This part closes a quadcopter's right front arm from below, over the motor's leads, and carries that corner on the ground. Measure x outwards from the hinge axis, y to the left of it and z from the arm's top face. The arm is a trough 10.2 mm wide outside, with walls 1.1 mm thick and its edge at z -8.4, ending in a cup 21.5 mm across at x 90. A screw comes from above at x 55.6, where a 3.9 mm socket reaches up to z -1.6. Two 3.7 mm bosses end at z -8.4, at x 77.4, y 0 and x 96, y -5.6, for screws from below. All three are thread-forming screws 1.7 x 6 mm. Motor screw heads hang down to z -2.7. Screw heads of another, folded rotor pass under the arm at z -8.8, out to x 23.4, and its blades at z -9.8, out to x 65. The ground is at z -50 and pushes with 5 N, upwards or sideways. 100,000 a year are needed.

Cover and leg are one ABS moulding, which saves a joint where the load is highest. The cover is a plate 1.1 mm thick that starts at x 23.9, clear of the passing screw heads.

The leg is 40.5 mm long. It tapers from 7.4 x 8.8 mm to 4.2 mm square with rounded corners, and is hollow with a 1.1 mm wall down to 3 mm above the ground, so it does not sink or cool slowly. A sideways 5 N makes 200 N mm at its top, about 5 MPa.

A thin plate would flex under that moment. So the leg's wall goes on 4 mm into the cup as a collar, and ribs 1.2 mm thick tie it to a ring round each lower screw. The collar ends at z -4.4, below the motor's screw heads.

A 3.7 mm boss rises into the arm's socket for the upper screw, and four small lugs locate the plate inside the arm's walls.

The model, in CadQuery:

```python
"""Front cover right."""

import math
import cadquery as cq

WALL, RIB = 1.1, 1.1
DRAFT = math.tan(math.radians(1))
RIB_DRAFT = math.tan(math.radians(0.6))
PILOT = 1.35
SCREW_HOLE = 1.9
BOSS_D = 3.8
FRONT_TOP = 50
FRONT_LENGTH = 90
ARM_WIDTH, ARM_DEPTH, ROOT_DEPTH, CUP_D = 10.2, 9.5, 6.5, 21.5
ARM_STEP = (20, 25)  # the arm deepens between these distances from the hinge
FRONT_SEAM = ARM_DEPTH - WALL
ARM_SCREW, CUP_SCREW = 34.4, 12.6  # screws, back from the rotor
LEG_SCREW = (6, -5.6)
SCREW_SEAT = 1.6
LEG_TOP, LEG_TIP = (5, 1.6, 7.4, 8.8), (5, 3, 4.2, 4.2)  # middle from the rotor axis, length, width
LEG_SOLID, LEG_COLLAR = 3, 4  # the leg is hollow down to here, and goes on so far into the cup

# The screws that hold a cover from below.
CUP_SCREWS = [(FRONT_LENGTH - CUP_SCREW, 0), (FRONT_LENGTH + LEG_SCREW[0], LEG_SCREW[1])]


def brick(x0, x1, y0, y1, z0, z1, slope=0):
    """A block from z0 to z1, narrowing by slope on the way."""
    length, width, by = x1 - x0, y1 - y0, slope * abs(z1 - z0)
    return (
        cq.Workplane("XY", origin=((x0 + x1) / 2, (y0 + y1) / 2, z0))
        .rect(length, width)
        .workplane(offset=z1 - z0)
        .rect(length - 2 * by, width - 2 * by)
        .loft(ruled=True)
    )


def post(at, z0, z1, d, slope=RIB_DRAFT):
    """A round post of diameter d at its tip z1, which widens by its draft toward its root z0."""
    height = abs(z1 - z0)
    cone = cq.Solid.makeCone(d / 2 + slope * height, d / 2, height, cq.Vector(*at, z0), cq.Vector(0, 0, z1 - z0))
    return cq.Workplane(obj=cone)


def leg_outline(section, z, by=0.0):
    """The leg's rounded outline at a level, moved inward."""
    x, y, length, width = section
    return (
        cq.Sketch()
        .rect(length - 2 * by, width - 2 * by)
        .vertices()
        .fillet(0.45 * length - by)
        .reset()
        .moved(cq.Location(cq.Vector(FRONT_LENGTH + x, y, z)))
    )


def leg(by=0.0, end=0.0):
    """The front leg, or its hollow, down to so far above the floor."""
    share = 1 - end / (FRONT_TOP - ARM_DEPTH)
    tip = [a + (b - a) * share for a, b in zip(LEG_TOP, LEG_TIP)]
    return (
        cq.Workplane("XY")
        .placeSketch(leg_outline(LEG_TOP, 0.4 - ARM_DEPTH + by, by), leg_outline(tip, end - FRONT_TOP, by))
        .loft(ruled=True)
    )


def leg_collar(by=0.0):
    """The leg's wall where it goes on into the cup, or its hollow."""
    z0, z1 = 0.4 - ARM_DEPTH + by, LEG_COLLAR - FRONT_SEAM + by
    slope = -RIB_DRAFT if by else RIB_DRAFT
    return (
        cq.Workplane("XY")
        .placeSketch(leg_outline(LEG_TOP, z0, by), leg_outline(LEG_TOP, z1, by + slope * (z1 - z0)))
        .loft(ruled=True)
    )


def cover_form():
    """The tray that closes an arm from below."""
    half, lean = ARM_WIDTH / 2, 0.06
    start = ARM_STEP[0] + (ARM_STEP[1] - ARM_STEP[0]) * (FRONT_SEAM - ROOT_DEPTH) / (ARM_DEPTH - ROOT_DEPTH) + 0.7
    low_half = half - lean * WALL
    beam = (
        cq.Workplane("YZ", origin=(start, 0, 0))
        .polyline([(-half, -FRONT_SEAM), (-low_half, -ARM_DEPTH), (low_half, -ARM_DEPTH), (half, -FRONT_SEAM)])
        .close()
        .extrude(FRONT_LENGTH - start)
    )
    return beam.union(post((FRONT_LENGTH, 0), -FRONT_SEAM, -ARM_DEPTH, CUP_D - 2 * lean * WALL, lean))


def cover_fixings():
    """The boss for the arm's top screw, and the lugs that locate the cover in the arm."""
    floor, top, inner = 0.5 - ARM_DEPTH, 1.2 - FRONT_SEAM, ARM_WIDTH / 2 - WALL - 0.1
    lugs = brick(ARM_STEP[1] + 2, ARM_STEP[1] + 6, inner - 0.95, inner - 0.05, top, floor, -RIB_DRAFT)
    lugs = lugs.union(
        brick(FRONT_LENGTH - 0.5, FRONT_LENGTH + 0.5, CUP_D / 2 - WALL - 2.4, CUP_D / 2 - WALL - 0.2, top, floor, -RIB_DRAFT)
    )
    boss = post((FRONT_LENGTH - ARM_SCREW, 0), floor, -SCREW_SEAT, BOSS_D - 0.1)
    return boss.union(lugs).union(lugs.mirror("XZ"))


def leg_mount():
    """The collar, with ribs to a ring round each of the two screws that hold the leg, kept inside the arm."""
    x, y = FRONT_LENGTH + LEG_TOP[0], LEG_TOP[1]
    floor, top = 0.5 - ARM_DEPTH, LEG_COLLAR - FRONT_SEAM - 0.5
    mount = leg_collar()
    for at in CUP_SCREWS:
        dx, dy = at[0] - x, at[1] - y
        rib = (
            brick(0, math.hypot(dx, dy) - BOSS_D / 2 - 0.6, -0.6, 0.6, top, floor, -RIB_DRAFT)
            .rotate((0, 0, 0), (0, 0, 1), math.degrees(math.atan2(dy, dx)))
            .translate((x, y, 0))
        )
        mount = mount.union(rib).union(post(at, floor, top - 0.2, BOSS_D + 0.2 + 2 * RIB))

    by = WALL + 0.15
    low, half = -FRONT_SEAM - by, ARM_WIDTH / 2 - by
    inside = brick(0, FRONT_LENGTH, -half, half, low, -by, DRAFT).union(
        post((FRONT_LENGTH, 0), low, -by, CUP_D - 0.3 - 2 * by, DRAFT)
    )
    return mount.intersect(inside)


def make_front_cover_right():
    cover = (
        cover_form()
        .union(leg().faces("<Z").edges().fillet(1.4))
        .union(cover_fixings())
        .union(leg_mount())
        .cut(leg(WALL, LEG_SOLID))
        .cut(leg_collar(WALL))
    )
    for at in CUP_SCREWS:
        cover = cover.cut(post(at, 0, -FRONT_SEAM, BOSS_D))

    pilot = (
        cq.Workplane("XY", origin=(FRONT_LENGTH - ARM_SCREW, 0, 0))
        .circle(PILOT / 2)
        .extrude(WALL - ARM_DEPTH)
    )
    screw_holes = (
        cq.Workplane("XY", origin=(0, 0, -1 - ARM_DEPTH))
        .pushPoints(CUP_SCREWS)
        .circle(SCREW_HOLE / 2)
        .extrude(3)
    )
    return cover.cut(pilot).cut(screw_holes)


result = make_front_cover_right()
```
